Inside a wheelchair's wheel gearbox, this shaft takes torque from a bronze worm wheel to the output gear. Measure along it from the middle of the worm wheel's teeth. The wheel has a 12 mm bore with a 4 mm keyway and reaches from −6 to 8.9 mm. Ball bearings of 10 × 22 × 6 mm lie at 9 to 15 mm and at −50.5 to −44.5 mm; their inner rings are 13.8 mm across. The output gear has 52 teeth of module 1.5, its axis is 54 mm away, and it spans −33.8 to −23.8 mm. To free the wheel it slides 9.1 mm towards the worm wheel and must stay in mesh. The worst torque is 12 N m, when the brake bites. It runs in grease; 80 a year.

A 54 mm centre distance at module 1.5 means 72 teeth in all, so this shaft carries 20. With a pitch diameter of 30 mm, the pinion is cut in one piece with the shaft and needs no key of its own.

The gear's teeth cover −33.8 to −14.7 mm over its slide. The pinion runs from −34.3 to −14 mm, so the gear never leaves it and never has to find its teeth again.

At 12 N m the tooth force is 800 N, about 170 MPa at the root over the gear's 10 mm width. Sliding under grease also wears the flanks, so I choose 16MnCr5, hobbed, case-hardened and ground.

A 16 mm collar stops the worm wheel at −6 mm. Its seat is 12.03 mm, a press fit backed by a 4 × 10 mm key. The journals are 10.01 mm, so the bearings are pressed on at the bench. A 13 mm shoulder meets the far inner ring without touching the outer one.

The part in build123d (millimetres):

```python
"""Lay shaft."""

import math
from build123d import *

MODULE, BACKLASH = 1.5, 0.15
WORM_WHEEL_WIDTH = 12
WORM_WHEEL_BORE = 12
PINION_TEETH = 20
CASE_INNER = -44.5
GEAR_ROOM_V = -13.5
LAY_ROOM_V = 9
GEAR_V = -33.8
TIGHT = 0.01  # a journal is this much over its ball bearing's bore, and is pressed in on the bench
X, Y, Z = Vector(1, 0, 0), Vector(0, 1, 0), Vector(0, 0, 1)


def polar(r, degrees):
    return r * math.cos(math.radians(degrees)), r * math.sin(math.radians(degrees))


def facing(at, z_dir, x_dir=None):
    """A place at a point, with its z along z_dir."""
    z_dir = Vector(z_dir).normalized()
    return Plane(at, x_dir=x_dir or (X if abs(z_dir.X) < 0.5 else Y), z_dir=z_dir).location


def outline(points, plane=Plane.XY):
    """A sketch through corners (x, y) or (x, y, radius)."""
    with BuildSketch() as sketch:
        with BuildLine():
            Polyline(*[p[:2] for p in points], close=True)
        make_face()
        for x, y, radius in (p for p in points if len(p) > 2):
            fillet(sketch.vertices().sort_by_distance((x, y, 0))[0], radius)
    face = sketch.face()
    return plane * (face if face.normal_at().Z > 0 else -face)


def turned(points):
    """The half section (radius, z) of a piece that is turned about z."""
    return outline(points, Plane.XZ)


def involute(teeth, helix=0):
    """The section of a 20 degree gear, with a tooth on +x."""
    slant = math.cos(math.radians(helix))
    pitch_r, pressure = teeth * MODULE / 2 / slant, math.atan(math.tan(math.radians(20)) / slant)
    base_r, root_r, tip_r = pitch_r * math.cos(pressure), pitch_r - 1.25 * MODULE, pitch_r + MODULE
    start = max(base_r, root_r)

    def half(r):
        roll = math.acos(min(base_r / r, 1))
        return math.degrees(math.pi / 2 / teeth - BACKLASH / 2 / pitch_r + math.tan(pressure) - pressure - math.tan(roll) + roll)

    flank = [(root_r, half(start)), (pitch_r - 0.2 * MODULE, half(pitch_r - 0.2 * MODULE)), (tip_r, half(tip_r))]
    with BuildSketch() as sketch:
        with BuildLine():
            for k in range(teeth):
                rise, fall, following = ([polar(r, 360 * n / teeth + side * a) for r, a in flank] for n, side in ((k, -1), (k, 1), (k + 1, -1)))
                ThreePointArc(*rise)
                RadiusArc(rise[-1], fall[-1], -tip_r)
                ThreePointArc(*fall[::-1])
                RadiusArc(fall[0], following[0], -root_r)
        make_face()
    return sketch.face()


def make_key(width, length):
    with BuildPart() as key:
        with BuildSketch():
            SlotOverall(length, width)
        extrude(amount=width)
    return key.part


def bored(profile, bore, lead=0):
    r, low, high = bore / 2, profile[0][1], profile[-1][1]
    return turned([(r + lead, low), *profile, (r + lead, high), *[(r, high - lead), (r, low + lead)] * bool(lead)])


KEYWAYS = {4: (2.5, 1.8), 5: (3, 2.3)}  # DIN 6885: depth in the shaft and in the hub


def stepped(steps, lead=0.5):
    """A shaft's profile from (diameter, from, to), with a chamfer at each end."""
    points = [(d / 2, z) for d, low, high in steps for z in (low, high)]
    (r0, z0), (r1, z1) = points[0], points[-1]
    return [(r0 - lead, z0), (r0, z0 + lead), *points[1:-1], (r1, z1 - lead), (r1 - lead, z1)]


def shaft_keyway(width, length, d, z):
    with Locations(facing((d / 2 - KEYWAYS[width][0], 0, z), X, Z)):
        add(make_key(width, length), mode=Mode.SUBTRACT)


PINION_SPAN = (GEAR_V - 0.5, GEAR_ROOM_V - 0.5)
LAY_STEPS = [(10 + TIGHT, CASE_INNER - 6, CASE_INNER), (13, CASE_INNER, PINION_SPAN[0]), (16, PINION_SPAN[0], -WORM_WHEEL_WIDTH / 2), (WORM_WHEEL_BORE + 0.03, -WORM_WHEEL_WIDTH / 2, LAY_ROOM_V), (10 + TIGHT, LAY_ROOM_V, LAY_ROOM_V + 6)]
LAY_KEY = (4, 10, WORM_WHEEL_BORE, 0.5)

with BuildPart() as shaft:
    revolve(bored(stepped(LAY_STEPS), 0), Axis.Z)
    extrude(Plane.XY.offset(PINION_SPAN[0]) * involute(PINION_TEETH), PINION_SPAN[1] - PINION_SPAN[0], dir=Z)
    shaft_keyway(*LAY_KEY)

result = shaft.part
```
